- Sets the tension of a crawler's track: grease pumped in drives it forward along a fixed piston rod, and a recoil spring round it passes the push on.
- Datum: its open rear end.
- Piston rod, from behind: 69.88 diameter, with a U-cup for a 70 bore. Its tip stands 95 deep in normal use, 60 deeper when slack and 25 less when worn.
- Wiper at the mouth: 70 × 80 × 7.
- Spring seat: a ring with a 112 bore, recessed 136.6 × 10 in its rear face, flush with the datum. It pushes backward with up to 106 kN.
- Spring: 120 inside.
- Tie rod, from the front: its shoulder rests 220 ahead of the datum. Its M36 × 3 end is 42 long and pulls with 74 kN.
- Grease: up to 27.5 MPa, fed through the piston rod. Quantity: 120 a year.

Everything here is round and on one axis, so it is turned from C45 bar, and the bore is honed for the seal.

The bore is 157 mm deep, 2 mm more than the rod ever needs. The tie rod's thread starts from the other end: tapped 48 mm, drilled 55 with a flat end. A drill's 118° point is 10 mm long and would break through into the bore, so its tip stops short of 55 mm and the end is bored flat. Of the 220 mm, 8 mm remain as a floor between thread and grease. Over the drilled 33 mm that floor sees about 90 MPa at full pressure.

The outside is 110 mm, which clears the spring by 5 mm all round. The 20 mm wall sees 65 MPa at the bore.

A collar, 136 mm across and 10 thick, fills the seat's recess and takes the spring's force. Its root shears at 106 kN / (π × 110 × 10) = 31 MPa.

Behind the wiper's pocket a taper leads from 73 to 70 mm, so the U-cup's lip enters unhurt.

The part in CadQuery (millimetres):

```python
"""Grease cylinder."""

import cadquery as cq

LEAD_IN = 1
PILOT_D = 110
BARREL_D, BARREL_L, BARREL_COLLAR_D, BARREL_COLLAR_L, BORE_D, BORE_L = PILOT_D, 220, 136, 10, 70, 157
WIPER_D, WIPER_L = 80, 7
TIE_THREAD = 36
TIE_PITCH = 3
TIE_IN = 42

BARREL_TAP, BARREL_DRILL = TIE_IN + 6, TIE_IN + 13
BARREL_BORE = [((WIPER_D + LEAD_IN) / 2, 0), (WIPER_D / 2, LEAD_IN / 2), (WIPER_D / 2, WIPER_L), (BORE_D / 2 + 1.5, WIPER_L), (BORE_D / 2, WIPER_L + 4), (BORE_D / 2, BORE_L)]  # from the mouth
BARREL_COLLAR = [(BARREL_COLLAR_D / 2 - LEAD_IN, 0), (BARREL_COLLAR_D / 2, LEAD_IN), (BARREL_COLLAR_D / 2, BARREL_COLLAR_L)]
BARREL_BODY = [(BARREL_D / 2 - 3, BARREL_L), (BARREL_D / 2, BARREL_L - 3), (BARREL_D / 2, BARREL_COLLAR_L)]  # from the closed end

barrel = (
    cq.Workplane("XZ")
    .polyline([(0, BORE_L), *reversed(BARREL_BORE), *BARREL_COLLAR, *reversed(BARREL_BODY), (0, BARREL_L)])
    .close()
    .revolve(360, (0, 0, 0), (0, 1, 0))
)
# M36x3 for the tie rod
barrel = (
    barrel
    .faces(">Z").workplane(origin=(0, 0, BARREL_L))
    .hole(TIE_THREAD, BARREL_TAP)
    .faces(">Z").workplane(origin=(0, 0, BARREL_L))
    .hole(TIE_THREAD - TIE_PITCH, BARREL_DRILL)
)

result = barrel
```
